This part joins four rotors to a quadcopter's body and takes its crashes: 68 g falling 1.5 m. Datum: craft's centre at ground level, nose -y, mm. 60,000 a year, no mould slides.

- Motors: 8.5 x 20 cans at (±46, ±39), foot at z 1.4, replaceable from above. Two 0.75 leads leave each foot for the body; their plug is 3.3 x 2.7.
- Propellers: 60 across, blades z 24 to 27.2, to be guarded sideways.
- Top cages: three pegs per rotor, 120° apart, one pointing along y to the neighbouring rotor. Peg radius 33.3 to 35.55, width 1.8; shoulder z 29; outward barb 0.45 at z 25.5.
- Hull below at z 20.5, canopy above at z 29, y -57 to 46; half-width 15.7 at y 0.
- Screws through: (±7.3, -46), (0, 41.5), (±9.7, 0), (±20.5, 0).
- Circuit board underside z 22.4. Button legs, 1.7 diameter, at y 24 and 36, reaching z 19.
- Video module 14 x 22, underside z 21.4, centre y -32.5; clamp screws (±9.6, -33), z 23.9.
- Parts in the hull that this part keeps in place: camera, back at y -54.2, centre z 23.3, pressed through foam squeezed to 1.3; infrared emitter, back at y -46, z 9.1, with its stop at y -41.2; infrared receiver at (0, -33), flange 5.8 across, top z 8.4; battery socket, y -25.25 to -19.25, top z 13.6.
- Canopy bosses, 3.4 across, at (±20.5, 0), reaching down to z 24.9.
- Anticlockwise rotors, to be marked with a pip: (-46, -39) and (46, 39).

A crash should bend this part and let it spring back, so it is one PP moulding, with no joints between guards and body.

Each guard is a 0.8 mm band around the blades, 2.3 mm outside their tips, flared at the top for stiffness. Three spokes sweep down to a pod that also serves as a foot. The pod's bore is 8.52 mm, with three crush ribs that leave 8.3 mm to grip the can, and slots let it spring.

The inboard spoke is 3.3 mm wide instead of 2, because the leads run in a channel beneath it. Small ribs narrow the channel to 1.3 mm and pinch the two leads. A notch 3.9 mm wide in the body's wall passes the plug.

The cage sockets have their catch step open from below, so the mould needs no slide. Crossbars between the walls carry the module and take the clamping screws. Two sockets guide the button's legs, with 0.7 mm free under them.

The model, in build123d:

```python
"""Frame. Four guards with their pods, in one piece with the upper part of the body's walls."""

import math
from functools import cache
from build123d import *

WALL, DRAFT, PLAY = 0.9, 1, 0.2
LEAN = math.tan(math.radians(DRAFT))
UP = (Align.CENTER, Align.CENTER, Align.MIN)
ACROSS = (-25, 25)  # wider than the body
ROTOR_X, ROTOR_Y = 46, 39
ROTORS = {"front left": (1, -1, -1, 57), "front right": (-1, -1, 1, 122), "rear right": (-1, 1, -1, 57), "rear left": (1, 1, 1, 122)}
MOTOR_Z = 1.4
PIP_D = 1.2
SPOKE_PIP_R = 9
BAND_R, BAND_T, BAND_Z, FLARE_Z, LIP_R = 33.1, 0.8, 21.5, 26, 35.3
DECK_Z, DECK_T = 29, 0.8
BAND_MIDDLE = [(BAND_R - 0.4, BAND_Z - 1), (BAND_R - 0.25, FLARE_Z + 0.5), (BAND_R + 0.4, DECK_Z - 1.2), (LIP_R - 0.5, DECK_Z - 0.4)]
ARM_ANGLE, LUG_ANGLE = 150, 90
SPOKE = [(4.7, 11.4, 17), (12, 12.2, 17.6), (19, 14.1, 19), (26, 17, 21.4), (32.8, 21.1, 24.6)]
SPOKE_W, ARM_W, SPOKE_FLARE = 2, 3.3, 0.9
POD_R, POD_TOP, POD_WAIST, POD_FOOT_R, POD_SLOT_W, POD_SLOT_TOP = 5.4, 18, 11.8, 3.9, 2, 10
POD_BORE, GRIP_D, POD_LEDGE_R = 8.52, 8.3, 2.8  # the 8.5 can is gripped by three crush ribs
DUCT_R, DUCT_Z = 7.5, 1.8
CHANNEL_W, LEAD_NOTCH_W, LEAD_NOTCH_Z = 1.55, 3.9, 25  # the notch passes a motor's plug
GROOVE_R, GROOVE_Z = 5.7, 11  # the leads run down it as the motor is pressed in
PINCH_W = 1.3
PINCH_R = (11, 20, 29)
LUG_R, LUG_W, LUG_Z = (32.7, 36.9), 3.8, 24
PEG_R = (33.3, 35.55)
PEG_W = 1.8
PEG_PLAY = 0.05
BARB = 0.45
BARB_Z = 25.5
HULL_HALF, END_HALF = 15.7, 8.8
NOSE_Y, NOSE_CORNER_Y, TAIL_Y, TAIL_CORNER_Y = -61.7, -58.5, 51, 48
BELLY_Z = 2.5
CREASE_Z = 12.5
SEAM_Z = 20.5
TUCK = 1.7
LENS_Z = 23.3
HOLDER_Y = (-58.2, -54.2)
PAD_SQUEEZED = 1.3
BACK_WALL_Y, BACK_WALL_RAMP = HOLDER_Y[1] + PAD_SQUEEZED, 0.8
EMITTER_Y = -47
EMITTER_Z = 9.1
EMITTER_STOP_Y = -41.2
RECEIVER_Y, RECEIVER_Z, RECEIVER_D = -33, 7.4, 5
VENT_W = 1.3
FRAME_ENDS = (-57, 46)
FLOOR_Z = SEAM_Z + WALL
DECK = [(8, -49.5), (14, -49.5), (29, -20), (29, 20), (13, 44.5), (8, 44.5)]
TIES = [(-45.5, -24.5), (25.5, 36.5)]  # where a band runs so close to the body's wall that the two are one
CROSSBARS = [(BACK_WALL_Y, -42.6), (-2.6, 2.6), (28, 32), (38.5, FRAME_ENDS[1] - 0.1)]
DECK_VENTS = ((-7.6, -5, 4.6, 7.2), (17, 24.5))  # warm air leaves under the canopy's shoulders: places, span
SLOT_Y = 30
KEY_LEGS, KEY_LEG_D, KEY_LEG_Z, KEY_STOP = [(0, SLOT_Y + end * 6) for end in (-1, 1)], 1.7, 19, 0.7  # the room under the legs lets the switch close and end the stroke
SCREW_L = 7
PILOT_D = 1.3
CLEAR_D = 2.1
BOSS_D = 3.4
CUP_Z = 24
NOSE_SCREWS, TAIL_SCREW = [(side * 7.3, -46) for side in (-1, 1)], (0, 41.5)
BODY_SCREWS = [*NOSE_SCREWS, TAIL_SCREW]
WING_SCREWS = [(side * 20.5, 0) for side in (-1, 1)]
BOARD_SCREWS = [(side * 9.7, 0) for side in (-1, 1)]
PACK_FRONT = -18
RIM_Z = 13.6
SOCKET_Y = PACK_FRONT - PLAY - WALL - 0.15
BOARD_Z = FLOOR_Z + 1
REST_X = 11
VIDEO, VIDEO_Y, CHIP_H = (14, 22, 0.8), -32.5, 0.9
VIDEO_TOP, VIDEO_ENDS = FLOOR_Z + VIDEO[2], (VIDEO_Y - VIDEO[1] / 2, VIDEO_Y + VIDEO[1] / 2)
THERMAL_SQUEEZED = 0.8
SPREADER_T = 0.4
SPREADER_Y = -33
SPREADER_Z = VIDEO_TOP + CHIP_H + THERMAL_SQUEEZED
EAR_W = 4.4
EAR_X = 9.6
SPREADER_SCREWS = [(side * EAR_X, SPREADER_Y) for side in (-1, 1)]
SPREADER_PILOT_Z = SPREADER_Z + SPREADER_T - SCREW_L - 0.6


def block(x, y, z, taper=0, hanging=False):
    """A block between limits, drafted from its foot, or from its top if it hangs."""
    with BuildPart() as p:
        with BuildSketch(Plane.XY.offset(z[hanging])):
            with Locations((sum(x) / 2, sum(y) / 2)):
                Rectangle(abs(x[1] - x[0]), abs(y[1] - y[0]))
        extrude(amount=z[not hanging] - z[hanging], taper=taper)
    return p.part


def about(middle, size):
    return middle - size / 2, middle + size / 2


def posts(places, d, tip, root, draft=DRAFT):
    """Round bosses or core pins, d across at the tip and growing toward the root."""
    radii = [d / 2 + abs(tip - root) * math.tan(math.radians(draft)), d / 2]
    with BuildPart() as p:
        with Locations(*[(x, y, min(tip, root)) for x, y in places]):
            if draft:
                Cone(*(radii if tip > root else radii[::-1]), abs(tip - root), align=UP)
            else:
                Cylinder(d / 2, abs(tip - root), align=UP)
    return p.part


def turned(profile):
    with BuildPart() as p:
        with BuildSketch(Plane.XZ):
            Polygon(*profile, align=None)
        revolve()
    return p.part


def crush_ribs(grip_d, r, root, end, lead, angle):
    """Three straight round ribs that leave grip_d between them, and run out to a point over the length of lead."""
    tip = end + math.copysign(lead, end - root)
    with BuildPart() as p:
        with PolarLocations(grip_d / 2 + r, 3, angle):
            add(turned([(0, root), (r, root), (r, end), (r / 5, tip), (0, tip)]))
    return p.part


def pilots(places, floor_z, mouth):
    """Blind holes for the screws, with a lead-in."""
    way = math.copysign(1, mouth - floor_z)
    with BuildPart() as p:
        add(posts(places, PILOT_D, floor_z, mouth, 0.5))
        add(posts(places, PILOT_D, mouth - 0.3 * way, mouth + 0.1 * way, 40))
    return p.part


def hull_plan(z, inset):
    """Two arcs a side, and a V at the nose and at the tail."""
    waist = (HULL_HALF - inset, 0)
    nose, tail = (END_HALF - 0.85 * inset, NOSE_CORNER_Y + 0.75 * inset), (END_HALF - 0.85 * inset, TAIL_CORNER_Y - 0.75 * inset)
    with BuildSketch(Plane.XY.offset(z)) as plan:
        with BuildLine():
            TangentArc(waist, nose, tangent=(0, -1))
            Line(nose, (0, NOSE_Y + 1.07 * inset))
            TangentArc(waist, tail, tangent=(0, 1))
            Line(tail, (0, TAIL_Y - 1.07 * inset))
            mirror(about=Plane.YZ)
        make_face()
        fillet([v for v in plan.vertices() if abs(v.Y) > 1], 0.8)
    return plan.sketch


@cache
def skin(inset=0.0):
    """The body's sides: drafted above the crease, tucked in below it."""
    levels = [(BELLY_Z - 1, TUCK), (CREASE_Z, (DECK_Z - CREASE_Z) * LEAN), (DECK_Z + 8, -8 * LEAN)]
    with BuildPart() as p:
        loft([hull_plan(z, inset + lean) for z, lean in levels], ruled=True)
    return p.part


def spoke(width, rows=SPOKE, flare=0.0):
    """A spoke along x, round on top, that sweeps up from the pod to the band and widens by flare into both."""
    with BuildPart() as p:
        for k, (r, low, high) in enumerate(rows):
            foot = (width + flare * (k in (0, len(rows) - 1))) / 2
            top = foot - 0.08
            with BuildSketch(Plane.YZ.offset(r)):
                with BuildLine():
                    Polyline((-top, high - 0.7 * top), (-foot, low), (foot, low), (top, high - 0.7 * top))
                    ThreePointArc((top, high - 0.7 * top), (0, high), (-top, high - 0.7 * top))
                make_face()
        loft()
    return p.part


def lead_channel():
    """The way of a motor's leads along x, open below: up the pod's duct and along the arm."""
    _, low, high = SPOKE[0]
    rows = [(GROOVE_R + WALL + 0.1, low - 3, high - WALL), *[(r + 1.3, under - 3, top - WALL + 0.3 * (k > 0)) for k, (r, under, top) in enumerate(SPOKE[1:])]]
    with BuildPart() as p:
        add(spoke(CHANNEL_W + 0.15, rows))
        add(block((GROOVE_R + WALL, DUCT_R + 1), about(0, CHANNEL_W + 0.2), (-1, high - WALL - 0.2), 0.5))
        with Locations(*[(r, way * (PINCH_W / 2 + 0.4)) for r in PINCH_R for way in (-1, 1)]):
            Cylinder(0.4, DECK_Z, align=UP, mode=Mode.SUBTRACT)
    return p.part


def lead_groove():
    """The groove in the upper part of a pod's bore."""
    return Rot(Z=ARM_ANGLE) * block((2, GROOVE_R), about(0, CHANNEL_W + 0.45), (GROOVE_Z - 0.3, POD_TOP + 0.2), 0.6, True)


def pod_bore():
    """The motor's seat, drafted, with a lead-in and three crush ribs."""
    top = POD_BORE / 2 + 0.16
    with BuildPart() as p:
        add(turned([(0, MOTOR_Z), (POD_BORE / 2, MOTOR_Z), (top, POD_TOP - 0.6), (top + 0.3, POD_TOP + 0.1), (0, POD_TOP + 0.1)]))
        add(crush_ribs(GRIP_D, 0.4, MOTOR_Z - 0.5, POD_TOP - 2.2, 1.4, ARM_ANGLE + 22), mode=Mode.SUBTRACT)
    return p.part


def pod_slots():
    """Three slots that let the pod spring, and a fourth that opens the bore and its floor into the leads' duct."""
    with BuildPart() as p:
        with PolarLocations(0, 3, LUG_ANGLE):
            add(block((2, POD_R + 1), about(0, POD_SLOT_W + 0.2), (-1, POD_SLOT_TOP), 0.6))
        with Locations(Rot(Z=ARM_ANGLE)):
            add(block((2, DUCT_R + 0.5), about(0, CHANNEL_W + 0.3), (-1, GROOVE_Z), 0.5))
    return p.part


def lug():
    """The boss on a band that takes a cage's leg, with the rib that runs down the band's inside."""
    with BuildPart() as p:
        with BuildSketch(Plane.XY.offset(DECK_Z)):
            with Locations((sum(LUG_R) / 2, 0)):
                RectangleRounded(LUG_R[1] - LUG_R[0], LUG_W, 1.2)
        extrude(amount=LUG_Z - DECK_Z, taper=0.6)
        add(block((BAND_R - BAND_T - 0.15, BAND_R - 0.2), about(0, LUG_W - 1), (BAND_Z, DECK_Z), 0.6))
    return p.part


def lug_socket():
    """The peg's hole, with a lead-in above and a step below for the barb."""
    inner, outer, width = PEG_R[0] - PEG_PLAY, PEG_R[1] + PEG_PLAY, PEG_W + 2 * PEG_PLAY
    with BuildPart() as p:
        add(block((inner - 0.3, outer + 0.3), about(0, width + 0.4), (DECK_Z - 0.35, DECK_Z), 44, True))
        add(block((inner, outer), about(0, width), (LUG_Z - 0.5, DECK_Z), -0.6, True))
        add(block((inner + 1, outer + BARB), about(0, width + 0.12), (LUG_Z - 0.5, BARB_Z + 0.1), -0.6, True))
    return p.part


def duct():
    """The rib on a pod's inboard side, and the hump that closes the pod's mouth behind the leads' groove."""
    with BuildPart() as p:
        add(block((POD_BORE / 2 + 0.2, DUCT_R), about(0, ARM_W + 0.3), (DUCT_Z, POD_WAIST), 0.6, True))
        fillet(p.faces().sort_by(Axis.Z)[0].edges().sort_by(Axis.X)[-1], 1.5)
        add(block((POD_BORE / 2 + 0.1, GROOVE_R + WALL + 0.15), about(0, ARM_W + 0.4), (POD_WAIST, POD_TOP - 0.1), 0.6))
        fillet(p.faces().sort_by(Axis.Z)[-1].edges().sort_by(Axis.X)[-1], 0.6)
    return p.part


@cache
def guard():
    """Band, three lugs, three spokes and the motor pod, about the rotor's axis."""
    inside, outside, lip = (BAND_R - BAND_T + 0.1, FLARE_Z), (BAND_R + 0.1, FLARE_Z), (LIP_R - 0.02, DECK_Z - 0.7)
    ankle = (POD_R - 0.25, 2)
    with BuildPart() as p:
        with BuildSketch(Plane.XZ):
            with BuildLine():
                Polyline(inside, (BAND_R - BAND_T, BAND_Z), (BAND_R, BAND_Z), outside)
                TangentArc(outside, lip, tangent=(LEAN, 1))
                Polyline(lip, (LIP_R, DECK_Z), (LIP_R - BAND_T, DECK_Z))
                TangentArc(inside, (LIP_R - BAND_T, DECK_Z), tangent=(LEAN, 1))
            make_face()
            with BuildLine():
                Polyline(ankle, (POD_R, POD_WAIST), (POD_R - 0.08, POD_TOP), (POD_LEDGE_R, POD_TOP), (POD_LEDGE_R + 0.05, 0), (POD_FOOT_R, 0))
                TangentArc(ankle, (POD_FOOT_R, 0), tangent=(-0.03, -1))
            make_face()
        revolve()
        with PolarLocations(0, 3, LUG_ANGLE):
            add(lug())
            add(lug_socket(), mode=Mode.SUBTRACT)
        with PolarLocations(0, 2, ARM_ANGLE + 120, 240):
            add(spoke(SPOKE_W, flare=SPOKE_FLARE))
        with Locations(Rot(Z=ARM_ANGLE)):
            add([spoke(ARM_W), duct()])
            add(lead_channel(), mode=Mode.SUBTRACT)
        add([pod_bore(), pod_slots(), lead_groove()], mode=Mode.SUBTRACT)
    return p.part


def on_guard(shape, side, end):
    """A form about the front left rotor's axis, brought to any of the four."""
    shape = shape.mirror(Plane.XZ) if end > 0 else shape
    return Pos(side * ROTOR_X, end * ROTOR_Y) * (shape.mirror(Plane.YZ) if side < 0 else shape)


def lead_notch():
    """Where a motor's leads pass from the arm through the body's wall. Its plug goes through too, so a motor is changed with the hull still on; canopy, cage and propeller come off."""
    return Rot(Z=ARM_ANGLE) * block((BAND_R + 1, BAND_R + 6), about(0, LEAD_NOTCH_W), (SEAM_Z - 1, LEAD_NOTCH_Z), DRAFT)


def deck():
    """The web from the body to the lips of two guards, and the bridge between their lugs."""
    lug_y = ROTOR_Y - sum(LUG_R) / 2
    with BuildPart() as p:
        with BuildSketch(Plane.XY.offset(DECK_Z)):
            Polygon(*DECK, align=None)
            with Locations((ROTOR_X, 0)):
                Rectangle(LUG_W + 3, 9)
                with GridLocations(LUG_W + 6.4, 0, 2, 1):
                    Circle(3.3, mode=Mode.SUBTRACT)
                with GridLocations(0, 2 * lug_y, 1, 2):
                    Rectangle(LUG_W - 0.6, LUG_R[1] - LUG_R[0] - 0.8, mode=Mode.SUBTRACT)
            with Locations((ROTOR_X, -ROTOR_Y), (ROTOR_X, ROTOR_Y)):
                Circle(LIP_R - 0.6, mode=Mode.SUBTRACT)
            places, span = DECK_VENTS
            with Locations(*[(sum(span) / 2, y) for y in places]):
                SlotOverall(span[1] - span[0], VENT_W, mode=Mode.SUBTRACT)
        extrude(amount=-DECK_T)
        add(block(about(ROTOR_X, 1.1), about(0, 2 * (ROTOR_Y - LUG_R[1]) + 0.6), (LUG_Z, DECK_Z - 0.1), 0.6, True))
    return p.part


def ties():
    within_band = turned([(0, SEAM_Z), *BAND_MIDDLE, (BAND_MIDDLE[-1][0], DECK_Z), (0, DECK_Z)])
    with BuildPart() as p:
        for span in TIES:
            add(block((END_HALF, HULL_HALF + 1), span, (BAND_Z, DECK_Z - 0.1), DRAFT, True))
        add([on_guard(within_band, 1, end) for end in (-1, 1)], mode=Mode.SUBTRACT)
    return p.part


def nest_post(at, turn, width):
    """A post at an edge of the video module, with a lead-in. The module lies toward its -x."""
    top = VIDEO_TOP + 0.8
    with BuildPart() as p:
        with BuildSketch(Plane.XZ):
            Polygon((0.1, SEAM_Z), (1.1, SEAM_Z), (1.05, top), (0.6, top), (0.12, VIDEO_TOP), align=None)
        extrude(amount=width / 2, both=True)
    return Pos(*at) * Rot(Z=turn) * p.part


def floor():
    """Half of the crossbars, of the wall behind the camera and of the video module's nest."""
    width = (-1, ACROSS[1])
    with BuildPart() as p:
        for span in [*CROSSBARS, about(SPREADER_Y, EAR_W)]:
            add(block(width, span, (SEAM_Z, FLOOR_Z)))
        add(block((-1, 2.5), (VIDEO_ENDS[0], VIDEO_ENDS[1] + 1.1), (SEAM_Z, FLOOR_Z)))
        add(block(width, (BACK_WALL_Y, BACK_WALL_Y + 1.1), (FLOOR_Z, LENS_Z + 3), 0.5))
        with BuildSketch(Plane.YZ):  # the ramp that squeezes the camera's foam as the frame comes down
            Polygon((BACK_WALL_Y, SEAM_Z), (BACK_WALL_Y + BACK_WALL_RAMP, SEAM_Z), (BACK_WALL_Y, FLOOR_Z), align=None)
        extrude(amount=ACROSS[1], both=True, mode=Mode.SUBTRACT)
        add([nest_post((VIDEO[0] / 2, SPREADER_Y), 0, 2.4), nest_post((4, VIDEO_ENDS[0]), -90, 2), nest_post((0, VIDEO_ENDS[1]), 90, 3)])
        add(skin(WALL / 2), mode=Mode.INTERSECT)
    return p.part


lip_notch = Rot(Z=ARM_ANGLE) * block((BAND_R + 0.7, BAND_R + 2.4), about(0, 2.6), (FLARE_Z, DECK_Z + 1))
with BuildPart() as p:
    add(skin())
    add(block((0, ACROSS[1]), FRAME_ENDS, (SEAM_Z, DECK_Z), 0.5), mode=Mode.INTERSECT)
    add([on_guard(guard(), 1, end) for end in (-1, 1)])
    add([deck(), ties()])
    add(skin(WALL), mode=Mode.SUBTRACT)
    add(floor())
    add([on_guard(notch, 1, end) for notch in (lead_notch(), lip_notch) for end in (-1, 1)], mode=Mode.SUBTRACT)
    split(bisect_by=Plane.YZ)
    mirror(about=Plane.YZ)
    # Cups for the canopy's bosses, pads under the board, and the light key's sockets on their ribs, which also carry the board
    add(posts(WING_SCREWS, BOSS_D + 0.25 + 2 * WALL, CUP_Z, DECK_Z - 0.1))
    add(posts(WING_SCREWS, BOSS_D + 0.25, CUP_Z + WALL, DECK_Z + 1), mode=Mode.SUBTRACT)
    add(posts(BOARD_SCREWS, BOSS_D + 0.4, BOARD_Z, SEAM_Z + 0.1))
    add(block(about(0, KEY_LEG_D + 0.6), [y for _, y in KEY_LEGS], (SEAM_Z, FLOOR_Z)))
    add(block(about(0, WALL), [y for _, y in KEY_LEGS], (SEAM_Z - 2.4, SEAM_Z + 0.1), DRAFT, True))
    for tip in (BOARD_Z, KEY_LEG_Z - KEY_STOP - WALL):
        add(posts(KEY_LEGS, KEY_LEG_D + PLAY + 2 * WALL, tip, SEAM_Z + WALL / 2))
    add(posts(KEY_LEGS, KEY_LEG_D + PLAY, KEY_LEG_Z - KEY_STOP, BOARD_Z + 1, 0.5), mode=Mode.SUBTRACT)
    add(block((-REST_X, REST_X), about(SLOT_Y, WALL), (SEAM_Z - 2.5, SEAM_Z + 0.1), DRAFT, True))
    # Bosses for the heat spreader, and the pips at the anticlockwise pods
    for tip in (SPREADER_Z, SPREADER_PILOT_Z - WALL):
        add(posts(SPREADER_SCREWS, BOSS_D, tip, SEAM_Z + WALL / 2))
    add(pilots(SPREADER_SCREWS, SPREADER_PILOT_Z, SPREADER_Z), mode=Mode.SUBTRACT)
    add(posts([(side * ROTOR_X, end * (ROTOR_Y + SPOKE_PIP_R)) for side, end, hand, _ in ROTORS.values() if hand > 0], PIP_D, SPOKE[0][1] - 0.1, SPOKE[1][1] + 1))
    # Two fingers keep the battery socket and the infrared receiver down; a third fills the gap between the emitter and its stop
    add(block(about(0, 1.15), (EMITTER_Y + 1, EMITTER_STOP_Y - 0.1), (EMITTER_Z - 0.6, SEAM_Z + 0.1), 0.6, True))
    add(block(about(0, 1.15), about(SOCKET_Y - 3.5, 3.6), (RIM_Z + 0.1, SEAM_Z + 0.1), DRAFT, True))
    add(block(about(RECEIVER_D / 2, 1.25), about(RECEIVER_Y, 3), (RECEIVER_Z + 1 + PLAY, SEAM_Z + 0.1), 0.6, True))
    add(posts([*BODY_SCREWS, *BOARD_SCREWS, *WING_SCREWS], CLEAR_D, CUP_Z + 1, SEAM_Z - 1, 0), mode=Mode.SUBTRACT)

result = p.part
```
